This is the hot bed on which a fitter shrinks a protective sleeve over a welded fibre.

- Sleeves: up to 60 long and 4 across, dropped in from above. They leak hot-melt glue.
- Temperature 200 °C, reached fast from as low as -10 °C: the whole shrink may take 30 s with a 30 W element.
- Datum: middle of the length; heights from the element's top face.
- Element: a ceramic strip 60 x 3 x 1, held flat against the underside. Two springs press it up with about 7 N each.
- Above: a plastic roof at 4.8 with a slot 7 wide, through which the sleeve enters. The upward push must end on this roof.
- Ends: plastic cradles support the last 1 mm or so at each end, with end walls 33.1 from the middle. Allow for growth with heat.
- 1,500 a year.

Heating time decides the sheet. In 0.5 mm aluminium 5052 the trough weighs 1.2 g, so warming it by 210 °C takes about 230 J, or 8 s of the element's 30 W. Aluminium also spreads the heat along the sleeve. It is laser-cut and bent twice, and a baked PTFE coat keeps the glue from sticking.

With a 1 mm outer bend radius, the flat under the floor is 3.1 mm wide, so the 3 mm element lies fully on it. Inside, a 4 mm sleeve rests on the floor without wedging between the flanks.

The flanks lean out by 25° and open to 7.8 mm. That is wider than the 7 mm slot, so their edges bear under the roof and take the springs' push, while the sleeve cannot catch on them.

At 65.4 mm long it has 0.4 mm free at each end. It grows by about 0.3 mm in all.

The part in OpenSCAD (millimetres):

```openscad
// Heater trough. Takes sleeves to 60 long and 4 across, and has room to grow in its cradles.
// Drawn in its place in the machine, along x: its middle is at x = 0, y = -64.5, and the element's top face at z = 117.5.

$fn = 96;

HEATER_Y = -64.5;
TROUGH_HALF = 32.7;
TROUGH_Z = 117.5;
TROUGH_T = 0.5;
TROUGH_LEAN = 25;
HEATER_ROOF = 122.3;

function reversed(points) = [for (i = [len(points) - 1 : -1 : 0]) points[i]];

function handed(points, side) = [for (p = points) [side * p[0], p[1]]];

function symmetric(half) = concat(half, reversed(handed(half, -1)));

// Points from start to end on an arc.
function arc(centre, radius, start, end) =
    let (steps = ceil($fn * abs(end - start) / 360))
    [for (i = [0 : steps])
        let (a = start + (end - start) * i / steps)
        centre + radius * [cos(a), sin(a)]];

// Half of the trough's outer face, or of a face so far inside it: a flat floor and a leaning flank.
function trough_section(inward = 0) =
    let (
        lean = TROUGH_LEAN,
        floor_half = 2.2,
        bend = 2 * TROUGH_T,
        centre = [floor_half - bend * tan(45 - lean / 2), TROUGH_Z + bend],
        top_z = HEATER_ROOF - TROUGH_T * sin(lean),
        top = [floor_half + (top_z - TROUGH_Z) * tan(lean), top_z]
    )
    concat(
        arc(centre, bend - inward, -90, -lean),
        [top + inward * [-cos(lean), sin(lean)]]
    );

outer = trough_section();
inner = trough_section(TROUGH_T);

translate([0, HEATER_Y, 0])
    rotate([90, 0, 90])
        linear_extrude(height = 2 * TROUGH_HALF, center = true)
            polygon(symmetric(concat(outer, reversed(inner))));
```
